In a robot's forearm drive, a pinion of 29 teeth, module 1 and 20 degrees, 14 mm wide, must turn a hollow reducer shaft at a third of its own speed, with the axes 58 mm apart. The shaft is 45 mm outside and 36 mm inside, and has a flat from 13 to 23 mm from its end; cables pass through it. The gear has to sit on that end. Its grease chamber leaves 4 mm beyond the shaft's end, 30 mm back from it, and a radius of 76 mm, which narrows to 68 mm from 16 mm back. The shaft reaches 2,000 rpm and 5 N m at peak, in both directions. We build thirty a year.

A third of the speed needs 3 x 29 = 87 teeth, and (29 + 87) / 2 = 58 mm confirms the centre distance.

At 2,000 rpm the pitch line runs at 9 m/s, so the gear is C45, turned, hobbed and hardened, and its bore is ground afterwards. The load itself is light: 5 N m on a 43.5 mm radius is 115 N, or 10 N per mm of the 12 mm face. That face is 2 mm narrower than the pinion's, so the teeth stay fully covered if either gear sits 1 mm off. The teeth are thinned by 0.08 mm for backlash.

The large bore leaves no room for a key inside the shaft's thin wall, so an M5 set screw bears on the flat. It needs thread, and it can't pass through the teeth. A hub 61 mm across therefore stands 12 mm beyond them, with an 8 mm wall and the screw 18 mm from the shaft's end, in the middle of the flat. At 24 mm in all, the gear stays within the chamber.

The model, in CadQuery:

```python
"""J4 wheel."""

import math
import cadquery as cq

LEAD = 0.5  # lead-in chamfer of seats and spigots

WAVE32_SHAFT = 45
J4_WHEEL = 87
J4_MODULE = 1
J4_GEAR_W = 12
BACKLASH = 0.08


def gear_outline(teeth):
    """Involute teeth of 20 degrees, one of them on +x."""
    pitch, angle = J4_MODULE * teeth / 2, math.radians(20)
    base, root, tip = pitch * math.cos(angle), pitch - 1.25 * J4_MODULE, pitch + J4_MODULE

    def flank(r, k, side):
        roll = math.acos(min(base / r, 1))
        half = (math.pi * J4_MODULE / 2 - BACKLASH) / (2 * pitch) + math.tan(angle) - angle - math.tan(roll) + roll
        turn = 2 * math.pi * k / teeth + side * half
        return r * math.cos(turn), r * math.sin(turn)

    outline = cq.Workplane("XY").moveTo(*flank(root, 0, -1))
    for k in range(teeth):
        outline = outline.threePointArc(flank(pitch, k, -1), flank(tip, k, -1)).lineTo(*flank(tip, k, 1))
        outline = outline.threePointArc(flank(pitch, k, 1), flank(root, k, 1))
        if k < teeth - 1:
            outline = outline.lineTo(*flank(root, k + 1, -1))
    return outline.close()


to_grind = 0

top = J4_GEAR_W + 12
boss = cq.Workplane("XY").circle((WAVE32_SHAFT + 16) / 2).extrude(top)
grub_hole = cq.Workplane("YZ", origin=(WAVE32_SHAFT / 2 + 8, 0, top - 6)).circle(5 / 2).extrude(-9)

wheel = (
    gear_outline(J4_WHEEL)
    .extrude(J4_GEAR_W)
    .union(boss)
    .faces(">Z")
    .workplane(origin=(0, 0, top))
    .hole(WAVE32_SHAFT - 2 * to_grind)
    .faces(">Z")
    .edges(cq.selectors.RadiusNthSelector(0))
    .chamfer(LEAD)
    .cut(grub_hole)
)

result = wheel
```
